A small gearmotor turns the objective changer of a microscope head. We need the gear on its shaft, 40 a year.

It drives a wheel of 88 teeth, module 1, 20° pressure angle, at 53 mm between centres. Measured from the free end of the motor shaft, the wheel's teeth lie from 0 to 6 mm. Fixed walls stand 0.5 mm beyond the shaft's end and, on the motor side, at 6.5 mm.

The shaft is 3 mm in diameter with a flat 1 mm from its axis, and the flat runs 7 mm from the free end. The gearhead behind it must not take any pressing force.

The wheel needs at most 0.8 N m, in both directions, at up to 90° a second. A spring detent fixes its final position, so a little play in the teeth does no harm, but they must not bind. The surroundings are clean and dry, at 10 to 35 °C.

At module 1 the centre distance leaves 2 x 53 − 88 = 18 teeth. That is just above the 17 at which a 20° hob begins to undercut, so the teeth keep their full roots.

The gear is 6 mm wide, as wide as the wheel's teeth, and stays 0.5 mm clear of both walls. The wheel's 0.8 N m puts 0.8/0.044 = 18 N on a tooth. In bending that is about 18/(6 x 1 x 0.3) = 10 MPa, which is little for brass. C360 also hobs and broaches cleanly.

Each tooth is 0.08 mm thinner than nominal, so the mesh does not bind. The detent takes care of the position.

The hole is D-shaped, 3.05 mm across, and its flat carries the torque. The gear slips on by hand and retaining compound fills the gap, because a press fit would load the gearhead. The blank is turned, the hole broached and the teeth hobbed.

The model, in CadQuery:

```python
"""Turret pinion. It slips onto the shaft's flat and is held by retaining compound, as the gearhead bears no pressing."""

import math
import cadquery as cq

DROP_IN = 0.05
MODULE, PRESSURE_ANGLE, BACKLASH = 1, 20, 0.08
TURRET_GEAR = (8, 14)
TURRET_PINION_TEETH = 18
GEARMOTOR_SHAFT_D = 3
GEARMOTOR_FLAT = 1


def polar(r, degrees):
    return r * math.cos(math.radians(degrees)), r * math.sin(math.radians(degrees))


def size(span):
    return span[1] - span[0]


def gear(teeth):
    """An involute gear's outline, with a tooth on +x."""
    pitch_r, angle = teeth * MODULE / 2, math.radians(PRESSURE_ANGLE)
    base_r, root_r, tip_r = pitch_r * math.cos(angle), pitch_r - 1.25 * MODULE, pitch_r + MODULE

    def half_tooth(r):
        roll = math.acos(min(base_r / r, 1))
        return math.degrees((math.pi * MODULE / 2 - BACKLASH) / (2 * pitch_r) + math.tan(angle) - angle - math.tan(roll) + roll)

    radii = max(base_r, root_r), pitch_r, tip_r
    step = 360 / teeth
    sketch = cq.Workplane("XY").moveTo(*polar(root_r, -half_tooth(root_r)))
    for k in range(teeth):
        middle = step * k
        rising, falling = ([polar(r, middle + side * half_tooth(r)) for r in radii] for side in (-1, 1))
        if base_r > root_r:
            sketch = sketch.lineTo(*rising[0])
        sketch = sketch.threePointArc(rising[1], rising[2]).lineTo(*falling[2]).threePointArc(falling[1], falling[0])
        if base_r > root_r:
            sketch = sketch.lineTo(*polar(root_r, middle + half_tooth(root_r)))
        sketch = sketch.lineTo(*polar(root_r, middle + step - half_tooth(root_r)))
    return sketch.close()


def pinion_hole():
    r, flat = (GEARMOTOR_SHAFT_D + DROP_IN) / 2, GEARMOTOR_FLAT + DROP_IN / 2
    half_flat = math.sqrt(r**2 - flat**2)
    return cq.Workplane("XY").moveTo(-half_flat, flat).threePointArc((0, -r), (half_flat, flat)).close()


pinion = gear(TURRET_PINION_TEETH).extrude(size(TURRET_GEAR))
pinion = pinion.cut(pinion_hole().extrude(size(TURRET_GEAR)))

result = pinion
```
